A pipette's piston, polished steel 1.32 mm in diameter, slides 18 mm through a seal that closes the air space above the sample. We need that seal, 20,000 a year.

It sits on a flat floor in the shaft. A 45° cone opens in this floor, 6.2 mm across at the top and narrowing to 3.3 mm. An O-ring, 2 mm bore and 1.5 mm cord, lies in the cone with its centre 0.6 mm below the floor. The seal must trap it there and use its squeeze to stay tight as it wears.

From above, a retainer with a recess 7.6 mm across and 0.8 mm deep presses down with 4.4 to 6.8 N.

It runs dry in sample vapour. The return spring has only 4.4 N at the top of the stroke to overcome the drag of all the plunger's seals, so friction must be low. The seal is taken out before the shaft is steamed.

Dry running with little drag calls for a slippery, slightly soft plastic. I chose HDPE, moulded. It would soften near 121 °C, but the seal never goes into the steam.

The sealing bore is 1.31 mm, only 0.01 mm tight on the piston, and just 0.3 mm long. Above it the bore opens to 1.5 mm, so no more of the seal rubs than must.

This bore ends a lip that hangs 1.2 mm below the flange, with a wall of 0.3 to 0.35 mm. The O-ring surrounds the lip. As the cone forces the ring inward, it presses the thin wall onto the piston and takes up wear. A thick wall would resist that squeeze.

The flange is 7.4 mm across and 0.8 mm thick. It fits the retainer's recess, covers the O-ring and rests on the floor outside the cone.

The model, in OpenSCAD:

```openscad
// Piston seal.

$fn = 96;

SEAL_R = 3.7;
LIP_D = 1.31;
LIP_R = 1.02;
LIP_L = 1.2;

// Revolves an outline of (radius, z) about Z.
module turned(profile) {
    rotate_extrude()
        polygon(profile);
}

// the O-ring keeps its thin lip on the piston
turned([
    [0.75, 0.8],
    [SEAL_R, 0.8],
    [SEAL_R, 0],
    [LIP_R, 0],
    [LIP_R - 0.02, -LIP_L],
    [LIP_D / 2, -LIP_L],
    [LIP_D / 2, 0.3 - LIP_L]
]);
```
